- Keeps two neighbouring contact decks of a 10 kV voltage selector apart, in hot transformer oil. Each deck belongs to another phase.
- Four of these stand between two decks, each round an M10 insulating rod that clamps the stack. The rods lie at the corners of a 104 mm square about the shaft.
- Decks: 3 mm thick, 130 mm square, with 10.2 mm rod holes.
- The shaft lies level. Live studs reach 7.5 mm behind the front deck. Live parts of the moving contact reach 11.5 mm forward of the rear one.
- Between these, 75 kV impulse needs 30 mm of clear oil.
- The moving arm sweeps a circle of 61 mm radius round the shaft.
- The decks must stay parallel, since sprung contacts slide on their studs.
- 2,400 a year.

The length of this spacer sets the insulation between two phases.

- **Length:** 7.5 + 30 + 11.5 = 49 mm from deck to deck. A shorter one would eat into the oil that the impulse needs.
- **Material:** filament-wound GRP tube insulates along its whole length, stands hot oil and bears the rod's clamping force end to end. Metal would bridge the two decks.
- **Outside:** 18 mm. The rod's centre lies 73.5 mm from the shaft, so the tube comes no nearer than 64.5 mm and the arm passes it with 3.5 mm to spare. It also stays 4 mm inside the deck's edge.
- **Bore:** 10.5 mm slips over the M10 rod. The 3.75 mm wall gives each end 168 mm² to bear on the deck.
- **Making:** lengths are sawn from stock tube. The four in a layer must match, or the deck would tilt under its sliding contacts.

CAD program (build123d, mm):

```python
"""Tap spacer."""

from functools import cache
from build123d import *

SPACER_D = 18
SPACER_BORE = 10.5
TAP_DECK_T = 3
TAP_GAP = 3
TAP_HEAD_T = 1.5
TAP_STUD_L = 7.5
SHOE_FLOOR = 2
SHOE_SPRING = (16, 1.2, 8)
SHOE_POCKET = TAP_HEAD_T + SHOE_FLOOR + SHOE_SPRING[2] - TAP_GAP
TAP_OIL = 30
TAP_PITCH = SHOE_POCKET + TAP_GAP + TAP_DECK_T + TAP_STUD_L + TAP_OIL
ON_FACE = (Align.CENTER, Align.CENTER, Align.MIN)


@cache
def ring(bore, outside, length):
    with BuildPart() as part:
        Cylinder(outside / 2, length, align=ON_FACE)
        Hole(bore / 2)
    return part.part


length = TAP_PITCH - TAP_DECK_T

result = ring(SPACER_BORE, SPACER_D, length)
```
